Please design the left ear of a friendly tabletop robot. It is a coloured, upright ear on the white crown of the head. People will pat it, bend it and sometimes pull at it; it should yield and spring back, and neither crack nor hurt anyone. It has no electrical function.

Positions are from the face's centre at the lens: x outward, depth rearward, z up. The head cover is 2.5 mm thick and curves down toward the side. It has two vertical 4 mm holes at depth 38 mm. One is at x 57 with the inner surface at z 65.3, the other at x 70 with the inner surface at z 59.7. The ear's foot should follow the cover without a gap. Nothing may rise above z 100.

It is pushed on from outside, last of all, when the inside of the head can't be reached. 10,000 a year.

Silicone bends, springs back and can be coloured through, so the ear is pressed from it in one piece with its fixings.

Two pegs grow from the foot, one for each hole. They are 4.05 mm thick, a light fit, and end in a barb that starts at 3 mm and widens to about 4.7 mm. The narrow tip finds the hole, the barb squeezes through and opens behind the wall on the uphill side, so no hand is needed inside. Two pegs, 13 mm apart, also stop the ear from turning.

The barbs alone don't hold the ear against a firm pull. Each is only 0.36 mm a side wider than its hole, and because the wall slopes and the barb's rim is level, its low side stays 0.6 to 0.7 mm up inside the hole. In silicone with a modulus of about 2.5 MPa, a barb slips out once it is stretched by 39%: about 0.73 MPa on 17.5 mm², or 13 N a peg and 26 N for both, while a hand easily pulls 50 N. The foot is therefore glued as well, with a 1 mm bead of neutral-cure silicone adhesive that bonds to the cover, laid round the foot 3 mm in from its edge. Pressed flat, the bead is at least 3 mm wide and about 100 mm long, so 50 N straight up puts 0.17 MPa on 300 mm², where such an adhesive holds about 1 MPa. A sideways pull peels the bond from its edge and loads it far more, so the first glued ears must also be pulled sideways with 50 N. The pegs then place the ear, but on the uphill side their barbs hang at least 0.5 mm clear of the wall and would let the foot ride up on the bead. So the ear is pressed down flush and taped to the cover until the adhesive has cured.

The foot is cut to the head's own surface and sits flush on the slope. From there the ear narrows to a rounded tip at z 92. A hollow in its front gives it the look of an ear and thins the rubber; a slide in the mould forms it.

The part in CadQuery (millimetres):

```python
"""Left ear."""

import math
import cadquery as cq

HEAD = ((0, -100, 100, -67, 68, 2.75, 2.75), (2.5, -102.3, 102.3, -70, 70.3, 2.75, 2.75), (8, -105, 105, -73.3, 72.8, 2.7, 2.7), (26, -108, 108, -75, 75, 2.6, 2.6),
        (55, -102, 102, -70, 71.5, 2.5, 2.5), (82, -84, 84, -57, 59, 2.4, 2.4), (102, -56, 56, -37, 39.5, 2.2, 2.2), (112, -25, 25, -16, 18, 2, 2),
        (114, -8, 8, -5, 6, 2, 2))
EAR_Y = 36
EAR = ((46, 24, 89, -11, 13, 2.2, 2.2), (60, 29.5, 88, -10, 12, 2.2, 2.2), (73, 39, 85, -8.5, 9.5, 2.2, 2.2), (80, 46, 82, -7, 7.5, 2.2, 2.2),
       (87, 54.5, 77, -5, 5, 2.1, 2.1), (91, 61.5, 71.5, -2.6, 2.6, 2, 2), (92, 65, 68.3, -0.9, 0.9, 2, 2))
EAR_HOLLOW = ((50, 35, 85, -21, -4, 2.2, 2.2), (66, 41, 81.5, -19, -3.5, 2.2, 2.2), (76, 49, 79, -16, -3.5, 2.2, 2.2), (83, 58, 74.5, -13, -4, 2, 2), (86, 64.5, 69, -9.5, -6, 2, 2))
EAR_PEGS, EAR_PEG_D = ((57, 65.3), (70, 59.7)), 4  # x and height of each peg's barb


def tan(degrees):
    return math.tan(math.radians(degrees))


def outline(z, x0, x1, y0, y1, before, behind, mid):
    """A rounded outline at height z, widest at y = mid."""
    x, half, edges, steps = (x0 + x1) / 2, (x1 - x0) / 2, [], 14
    for deep, power in [(y0 - mid, before), (y1 - mid, behind)]:
        turns = [k * math.pi / 400 for k in range(401)]
        rise = [math.sin(t) ** (2 / power) if 0 < k < 400 else 0 for k, t in enumerate(turns)]
        fine = [cq.Vector(x + half * math.copysign(abs(math.cos(t)) ** (2 / power), math.cos(t)), mid + deep * r, z) for t, r in zip(turns, rise)]
        run = [0]
        for a, b in zip(fine, fine[1:]):
            run.append(run[-1] + (b - a).Length)
        points = [fine[0]]
        for k in range(1, steps):
            s = run[-1] * k / steps
            i = sum(r <= s for r in run) - 1
            points.append(fine[i] + (fine[i + 1] - fine[i]) * ((s - run[i]) / (run[i + 1] - run[i])))
        points.append(fine[-1])
        ways = [cq.Vector(0, math.copysign(run[-1] / steps, way * deep), 0) for way in (1, -1)]
        edges.append(cq.Edge.makeSpline(points, tangents=ways, parameters=list(range(len(points))), scale=False))
    return cq.Wire.assembleEdges(edges)


def even(rows, count):
    """Rows at even steps, on curves that pass through the given ones and never overshoot them."""
    steps = [math.hypot(b[0] - a[0], max(abs(v - u) for u, v in zip(a[1:5], b[1:5]))) for a, b in zip(rows, rows[1:])]
    rates = [[(v - u) / h for u, v in zip(a, b)] for a, b, h in zip(rows, rows[1:], steps)]
    slopes = [rates[0], *([2 * p * q / (p + q) if p * q > 0 else 0 for p, q in zip(a, b)] for a, b in zip(rates, rates[1:])), rates[-1]]
    out = []
    for i in range(count):
        s, k = i * sum(steps) / (count - 1), 0
        while k < len(steps) - 1 and s > steps[k]:
            s, k = s - steps[k], k + 1
        t, h = s / steps[k], steps[k]
        out.append([(1 + 2 * t) * (1 - t) ** 2 * a + t * (1 - t) ** 2 * h * p + t * t * (3 - 2 * t) * b + t * t * (t - 1) * h * q
                    for a, b, p, q in zip(rows[k], rows[k + 1], slopes[k], slopes[k + 1])])
    return out


def skin(rows, count, mid=None):
    """A smooth solid along z through the rows."""
    wires = []
    for z, x0, x1, y0, y1, before, behind in even(rows, count):
        wires.append(outline(z, x0, x1, y0, y1, before, behind, (y0 + y1) / 2 if mid is None else mid))
    return cq.Solid.makeLoft(wires)


BACKWARD = cq.Plane((0, 0, 0), (-1, 0, 0), (0, 1, 0))


def head_form():
    return cq.Workplane(obj=skin(HEAD, 22, mid=0).moved(cq.Location(BACKWARD)))


def ear_hollow():
    return cq.Workplane(obj=skin(EAR_HOLLOW, 9)).translate((0, EAR_Y, 0))


def ear_peg(x, z):
    """A round peg with a tapered barb below height z."""
    pin_r, tip_r = (EAR_PEG_D + 0.05) / 2, (EAR_PEG_D - 1) / 2
    return (
        cq.Workplane("XZ", origin=(x, EAR_Y + 2, z))
        .polyline([(0, 9), (pin_r, 9), (pin_r, 0), (tip_r + 3 * tan(16), 0), (tip_r, -3), (0, -3)])
        .close()
        .revolve(360, (0, 0), (0, 1))
    )


def make_left_ear():
    ear = cq.Workplane(obj=skin(EAR, 14)).translate((0, EAR_Y, 0))
    ear = ear.cut(ear_hollow()).cut(head_form())
    for x, z in EAR_PEGS:  # barbed pegs place the ear; adhesive under the foot holds it
        ear = ear.union(ear_peg(x, z))
    return ear


result = make_left_ear()
```
